- Keeps the fixed axle of a motor-driven conveyor roller from turning, on a transport robot's load deck.
- Datum: the roller's axis, and the outer face of the deck's 3 mm aluminium wall.
- Axle: a hexagon, 11 mm across flats, reaches 11 mm out of the wall through a round hole of 14 mm. The motor's lead leaves at its end, and runs to a plug of 12 x 10 mm.
- Wall: two M5 threads, level with the axis, 16 mm either side.
- Load: the motor gives 4 N m at its peak, and the roller's brake holds 5 N m, in both directions, many times an hour. The plate also carries this end of the roller, as the axle doesn't touch the wall's hole: 120 kg lie on six such rollers, and the roller itself weighs 2.3 kg.
- The plate must come off with the roller in place. Dry indoor use.
- 100 a year.

The torque reverses at every transfer, so the hexagon's corners would work themselves into a thin aluminium wall. A separate steel plate takes them instead: S235, 5 mm thick, laser-cut and zinc-plated.

Its hexagon hole is 11.2 mm across flats. That slips over the axle by hand, and leaves only 0.1 mm a side for the axle to rock. At 5 mm the plate lies well within the 11 mm that the axle offers, and the lead stays free at the end. The lead's plug doesn't pass the hexagon: it is fitted after the plate, and must come off the lead before the plate can be taken away. The roller stays in place.

Two M5 screws 32 mm apart take the reaction: 5 N m / 0.032 m = 156 N each. The roller's end adds 1180 N / 12 + 23 N / 2 = 110 N with the load spread evenly, or 55 N a screw, so that one of them takes 211 N. Tightened to 4 N m, an M5 screw clamps with about 4 kN; at a friction of 0.15 between plate and wall that holds 600 N. The plate measures 50 x 24 mm with R5 corners, and keeps over 6 mm of steel above and below the hexagon.

The part in build123d (millimetres):

```python
"""Torque plate. Holds the motor roller's hexagon against turning."""

from build123d import *

SIDES = (-1, 1)  # right and left, or rear and front
Z = Vector(0, 0, 1)
UP = (Align.CENTER, Align.CENTER, Align.MIN)
CLEAR = {3: 3.4, 4: 4.5, 5: 5.5, 6: 6.6, 8: 9}  # clearance holes, ISO 273
ROLLER_HEX = 11
TORQUE_PLATE = (50, 24, 5)
TORQUE_PITCH = 32


def at(point, way=Z, x_dir=None):
    """A place whose z points that way."""
    return Location(Plane(origin=point, x_dir=x_dir, z_dir=way))


def rounds(points, way, d, length, mode=Mode.ADD):
    with Locations(*[at(p, way) for p in points]):
        Cylinder(d / 2, length, align=UP, mode=mode)


def holes(points, way, d, depth):
    rounds(points, way, d, depth, Mode.SUBTRACT)


def rounded(plane, length, width, radius, *centres):
    with BuildSketch(plane) as sketch:
        with Locations(*centres or [(0, 0)]):
            RectangleRounded(length, width, radius)
    return sketch.sketch


def hexagon(flats, z, height, mode=Mode.ADD):
    with BuildSketch(Plane.XY.offset(z)) as section:
        RegularPolygon(flats / 2, 6, major_radius=False)
    extrude(section.sketch, height, mode=mode)


with BuildPart() as plate:
    extrude(rounded(Plane.XY, *TORQUE_PLATE[:2], 5), TORQUE_PLATE[2])
    hexagon(ROLLER_HEX + 0.2, 0, TORQUE_PLATE[2], Mode.SUBTRACT)
    holes([(s * TORQUE_PITCH / 2, 0, 0) for s in SIDES], Z, CLEAR[5], TORQUE_PLATE[2])

result = plate.part
```
